- A robot's front frame has a crossbar bolted across the ends of two arms, with a single screw in each joint. This part stops the corner from folding.
- Datum: where the bar's axis meets the arm's centre line; x runs back along the arm, y outward along the bar.
- The bar is 20 mm wide (x -10 to 10) and continues outward past y = 100. The arm is 21 mm wide and starts at x = 10. Their top faces are flush. A groove 5 mm wide and 3 mm deep runs along the middle of the bar's top face, so the full thread there starts 3 mm down.
- Threads available: M5 in the bar at (0, 11), M5 in the arm at (32, 0).
- Load: 14 N m in the plane of the frame, when the frame's tips drag sideways on the ground.
- Left and right corners are mirror images; one part number should serve both.
- Rain and mud. 300 a year.

With one screw in the joint, only its clamp force over half the arm's width resists folding, and that fades if the screw slackens. A flat plate across both top faces adds a tie. Its two screws lie on a line that passes 7.2 mm from the middle of the joint's face, so 14 N m becomes about 2.0 kN. In 4 mm of 6061-T6 an M5 screw then presses with 98 MPa, well below yield. It bears only after a slip, though: an M5 screw's clamp of about 6 kN holds some 0.9 kN by friction (at 0.15), and the holes leave 0.25 mm round each screw. If the joint's own screw slackens, the corner can give 0.5 / 7.2, or about 4°, before the plate stops it. So all three screws are set in threadlocker.

The plate is laser-cut and needs no bending. Its outline follows the bar's front edge and the arm's inner side, reaches to x 40 along the arm and y 20 along the bar, and closes the outer corner with a slant. Corners are rounded by 2 mm so that they do not catch.

The two holes are 5.5 mm. There is no countersink or other feature on either face, so turning the plate over makes the opposite hand.

The part in FreeCAD (millimetres):

```python
"""Corner plate. x and y run from the brief's datum; z = 0 is the middle of the plate's thickness, 12 mm above it."""

import FreeCAD as App
import Part
from FreeCAD import Vector

ARM_W = 21
BAR = 20
CORNER_T = 4
CLEARANCE = {2: 2.4, 2.9: 3.4, 3: 3.4, 4: 4.5, 5: 5.5, 6: 6.6, 8: 9}

CORNER_HOLES = [(0, 11), (32, 0)]

corners = [(-BAR / 2, -ARM_W / 2), (40, -ARM_W / 2), (40, ARM_W / 2), (BAR / 2, 20), (-BAR / 2, 20)]
points = [Vector(x, y, -CORNER_T / 2) for x, y in corners]
plate = Part.Face(Part.makePolygon(points + points[:1])).extrude(Vector(0, 0, CORNER_T))
plate = plate.makeFillet(2, [e for e in plate.Edges if e.BoundBox.ZLength > CORNER_T / 2])

for x, y in CORNER_HOLES:
    plate = plate.cut(Part.makeCylinder(CLEARANCE[5] / 2, CORNER_T + 2, Vector(x, y, -CORNER_T / 2 - 1)))

result = plate
Part.show(result)
```
